In a compact gearbox, this wheel has to turn around a fixed tower and drive a pinion above it. Heights are from the wheel's underside, z = 0, in mm.

- Tower on the wheel's axis: 7.2 diameter up to z = 1.0, then 3.8 up to z = 3.6.
- Driving pinion, 9 away: 11 teeth, module 0.3, 20°, shift +0.4, z = -0.5 to 1.75. It delivers 63 mN·m at stall.
- Driven pinion, same axis: a toothed stub from z = 3.7 to 5.7, with 10 teeth, module 0.4, shift +0.4, turned down to 4.5 diameter. It locates the wheel on the axis.
- Neighbouring gear, 9 away: 7.3 diameter above z = 1.8.
- Another wheel passes overhead from z = 6.2.
- Speed: up to 600 rpm, in grease.
- Yearly need: 100,000.

The tower rules out a flat disc, so the wheel becomes a cup. Its 7.8 mm bore clears the tower by 0.3 mm. Outside it is 10 mm, which leaves 0.35 mm to the neighbouring gear. The cup is 5.7 mm high, and its 2 mm roof grips the full length of the pinion's stub.

The 9 mm axis distance at module 0.3 gives 60 teeth in all, 49 of them here, with a shift of -0.4. The rim is 1.3 mm wide, and the driving pinion's teeth overlap it completely. At 63 / 1.65 = 38 N, teeth this small are highly stressed at their flanks, so I use 16MnCr5, case-hardened.

The blank is turned, broached and hobbed while soft. The roof has a 4 mm bore with ten grooves for the stub's teeth. Hardened steel gives little, so the press is only 0.015 mm.

CAD program (CadQuery, mm):

```python
"""Second wheel. A cup that sits over the deck's tower."""

import math
import cadquery as cq


class Gear:
    def __init__(self, module, teeth, shift, pressure_angle=20):
        self.module, self.teeth, self.shift, self.pressure_angle = module, teeth, shift, pressure_angle


class Stub:
    def __init__(self, d, length, bore, press):
        self.d, self.length, self.bore, self.press = d, length, bore, press


SECOND_WHEEL = Gear(0.3, 49, -0.4)
SECOND_PINION = Gear(0.4, 10, 0.4)
BACKLASH = 0.02  # taken off each tooth
END_PLAY, FACE_GAP = 0.1, 0.5  # at each thrust face, and between gears that overlap; with both at the ends of their float 0.2 or more is left
PRESS = 0.04
HARD_PRESS = 0.015
LOWER_BUSH_Z = 23.8
FIRST_STUB = Stub(3.7, 1.2, 3.1, PRESS)
SECOND_STUB = Stub(4.5, 2, 4, HARD_PRESS)
SECOND_WHEEL_T = 1.3
OUTPUT_T = 3.9
CUP_D, CUP_BORE = 10, 7.8
FIRST_Z = LOWER_BUSH_Z + END_PLAY
SECOND_Z = FIRST_Z + FIRST_STUB.length + FACE_GAP
THIRD_Z = SECOND_Z + SECOND_WHEEL_T + FACE_GAP
THIRD_WHEEL_Z = THIRD_Z + OUTPUT_T + FACE_GAP
CUP_H = THIRD_WHEEL_Z - FACE_GAP - SECOND_Z


def tip_d(gear):
    return gear.module * (gear.teeth + 2 + 2 * gear.shift)


def root_d(gear):
    return gear.module * (gear.teeth - 2.5 + 2 * gear.shift)


def teeth(gear, outside_d=None, thinner=BACKLASH):
    """The outline of an involute gear with a tooth on +X, turned down to outside_d if that is given."""
    pressure = math.radians(gear.pressure_angle)
    pitch_r, root_r, tip_r = gear.module * gear.teeth / 2, root_d(gear) / 2, (outside_d or tip_d(gear)) / 2
    base_r, foot_r, step = pitch_r * math.cos(pressure), root_r + 0.25 * gear.module, 2 * math.pi / gear.teeth
    thickness = gear.module * (math.pi / 2 + 2 * gear.shift * math.tan(pressure)) - thinner
    involute = lambda angle: math.tan(angle) - angle
    half = lambda r: thickness / (2 * pitch_r) + involute(pressure) - involute(math.acos(min(base_r / r, 1)))
    point = lambda r, angle: (r * math.cos(angle), r * math.sin(angle))
    radii = [foot_r + (tip_r - foot_r) * k / 4 for k in range(5)]
    outline = cq.Workplane("XY")
    for middle in (k * step for k in range(gear.teeth)):
        rising, falling = ([point(r, middle + way * half(r)) for r in radii] for way in (-1, 1))
        outline = (
            outline.spline(rising)
            .threePointArc(point(tip_r, middle), falling[-1])
            .spline(falling[::-1])
            .threePointArc(point(root_r, middle + step / 2), point(foot_r, middle + step - half(foot_r)))
        )
    return outline.close()


def broached(pinion, stub, height):
    """A wheel's bore: a drilled hole with a tight groove for each tooth of the pinion's stub."""
    drilled = cq.Workplane("XY").circle(stub.bore / 2).extrude(height)
    return teeth(pinion, stub.d - stub.press, BACKLASH + stub.press).extrude(height).union(drilled)


cup = cq.Workplane("XY").circle(CUP_D / 2).extrude(CUP_H).faces(">Z").edges().chamfer(0.3)
cup_bore = cq.Workplane("XY").circle(CUP_BORE / 2).extrude(CUP_H - SECOND_STUB.length)

wheel = (
    teeth(SECOND_WHEEL)
    .extrude(SECOND_WHEEL_T)
    .union(cup)
    .cut(cup_bore)
    .cut(broached(SECOND_PINION, SECOND_STUB, CUP_H))
)

result = wheel
```
